- Cushions the thumb in the loop of a household scissors handle, through half an hour of cutting.
- Positions in mm from the scissors' pivot, x toward the tip, z = 0 at the handle's mid-plane.
- The handle is glass-filled PP, 9 mm thick. Its loop meets the liner at z = ±4.5 along (-68,-12), (-77.5,-12.5), (-87,-15.5), (-95,-21), (-99,-32), (-92.5,-43), (-80,-45.5), (-68.5,-39.5), (-61,-30.5), (-57.5,-22.5), (-59.5,-15.5).
- Between z = -2.5 and 2.5 a rib stands inward from that line by, in the same order, 1.5, 1.5, 1.2, 0.9, 0.9, 0.9, 0.9, 0.7, 0.5, 0.8, 1.5.
- Thumb opening: at least 30 x 20.
- The thumb presses with 150 N toward +y near (-78,-16).
- Total thickness at most 13.
- Wet hands, food, tap water.
- 500,000 a year.

A soft band that must stay put under a wet thumb is best moulded in place, so this is TPE shot into the finished handle, in a grade that bonds to PP. It wraps the rib, which keys it as well.

The opening is about 35 x 23 mm, which leaves a band 3 to 4.5 mm wide. Over the rib the TPE is still at least 1.5 mm thick, thinnest on the side that the thumb presses, where the rib is deep.

The section is a crown. It is narrowest at mid-plane, opens smoothly toward both faces and peaks at 11 mm thick, 1 mm proud of the handle on each side, so the thumb meets no hard edge. From the peak it falls to the handle's surface at the seam, where the mould steel can shut on the plastic. Nothing is undercut from the mid-plane outward, so two mould halves release it.

The model, in CadQuery:

```python
"""Thumb liner."""

import cadquery as cq

HANDLE_T = 9
THUMB_LOOP = [((-77.5, -16), (-77.5, -12.5)), ((-85, -18.5), (-87, -15.5)), ((-92.5, -24), (-95, -21)), ((-94.5, -31.5), (-99, -32)),
              ((-90.5, -39), (-92.5, -43)), ((-80.5, -41.5), (-80, -45.5)), ((-70.5, -36.5), (-68.5, -39.5)), ((-64, -29), (-61, -30.5)),
              ((-60.8, -22.5), (-57.5, -22.5)), ((-62, -17.5), (-59.5, -15.5)), ((-68.5, -15), (-68, -12))]
LINER_T = 11
THROAT = [(0, 0), (0.04, 2), (0.14, 3.7), (0.3, 4.8), (0.46, 5.3), (0.64, LINER_T / 2)]
LIP = [(1, HANDLE_T / 2), (0.94, 5), (0.84, 5.35), (0.7, LINER_T / 2)]
THUMB_RIB = [1.5, 1.2, 0.9, 0.9, 0.9, 0.9, 0.7, 0.5, 0.8, 1.5, 1.5]
SEAT = [(0, 0), (0.12, 2.5), (0.85, 2.9), (1, HANDLE_T / 2)]  # share of the way from the rib's crest to the seam, and height


def ring(loop, share, z):
    """The flat face inside a closed curve round a loop at height z, that share of the way from the opening to the seam."""
    points = [cq.Vector(opening) * (1 - share) + cq.Vector(seam) * share + cq.Vector(0, 0, z) for opening, seam in loop]
    tangent = (points[1] - points[-1]).normalized()
    edge = cq.Edge.makeSpline(points + points[:1], tangents=[tangent, tangent], scale=False)
    return cq.Wire.assembleEdges([edge])


def seat(loop, rib):
    """The rings of the face on which the liner lies."""
    crest = [(cq.Vector(seam) + (cq.Vector(opening) - cq.Vector(seam)).normalized() * depth, seam)
             for (opening, seam), depth in zip(loop, rib)]
    return [ring(crest, *point) for point in SEAT]


loop = THUMB_LOOP
rib = THUMB_RIB

lip = cq.Solid.makeLoft([ring(loop, *point) for point in LIP])
throat = cq.Solid.makeLoft([ring(loop, *point) for point in THROAT])

result = (
    cq.Workplane(obj=cq.Solid.makeLoft(seat(loop, rib), ruled=True))
    .union(cq.Workplane(obj=lip))
    .cut(cq.Workplane(obj=throat))
    .mirror("XY", union=True)
)
```
